- Four of these guide a transformer's core frame to its place as a crane lowers it into the tank, and then keep its feet from sliding.
- Datum: the corner between the sump's floor and its side wall, both 4 mm mild steel, folded with a 4 mm inner radius. The sump is 95 mm deep.
- Each frame foot is a 4 mm plate that comes to rest on the floor, its end 4 mm from the wall. A 13 mm slot opens towards the wall, with its mouth flared 3 mm a side. The slot's far end is a half circle centred 19 mm from the wall.
- The frame may arrive 3 mm off along the tank. Hold it within 1 mm along the tank and 3 mm across.
- Load: about 750 kg leaning 15° pushes with 1.9 kN. Let two wedges take it all.
- Hot oil, no access after closing.
- 1,200 a year.

A foot that comes straight down needs something that enters its slot gradually. A plate with a sloping edge does that, and it is a plain laser-cut profile. S235 welds to the sump.

At the top, 60 mm up, the wedge is only 3 mm deep, so the foot's end passes it with 1 mm to spare. The edge then slopes out 16 mm over 48 mm of height and slides into the flared mouth, which centres the frame along the tank.

The last 12 mm are upright, so the 4 mm foot comes to rest beside a straight edge. There the wedge is 19 mm deep, and its corners stand 2.5 mm from the slot's round end. Its 12 mm thickness leaves 0.5 mm a side in the slot.

The inner corner is cut off by 5 mm to clear the sump's 4 mm bend. That leaves 14 x 12 mm standing on the floor, but no weld may run along its sides there: the foot lies 0.5 mm away and would ride up on the bead.

So the wedge is welded to the wall alone, with a 3 mm fillet up each side of its 55 mm edge. The foot's end, 4 mm from the wall, passes them. Their 2.1 mm throats give 231 mm²: 950 N is about 4 MPa in shear. The push comes 30 mm below their middle, and 950 N x 30 mm / 2,100 mm³ adds about 14 MPa. It also acts up to 19 mm out from the wall, which pulls on one fillet and presses on the other, 12 mm away: 950 N x 19 mm / 12 mm / 115 mm² adds up to 13 MPa. All three make about 31 MPa, which is little for S235.

The model, in OpenSCAD:

```openscad
// Locator wedge, lying on its side: from the datum corner, x runs out from the wall and y up from the floor; z runs along the tank.

$fn = 96;

WALL_T = 4;
SUMP_W = 306;
LOCATOR_Y = 130;
WEDGE_T = 12;
WEDGE_H = 60;
WEDGE_LAND = 12;
WEDGE_TIP = 3;
reach = SUMP_W / 2 - WALL_T - LOCATOR_Y;
height = WEDGE_H;
t = WEDGE_T;

snipe = WALL_T + 1;

linear_extrude(height = t, center = true)
    polygon([
        [snipe, 0],
        [reach, 0],
        [reach, WEDGE_LAND],
        [WEDGE_TIP, height],
        [0, height],
        [0, snipe]
    ]);
```
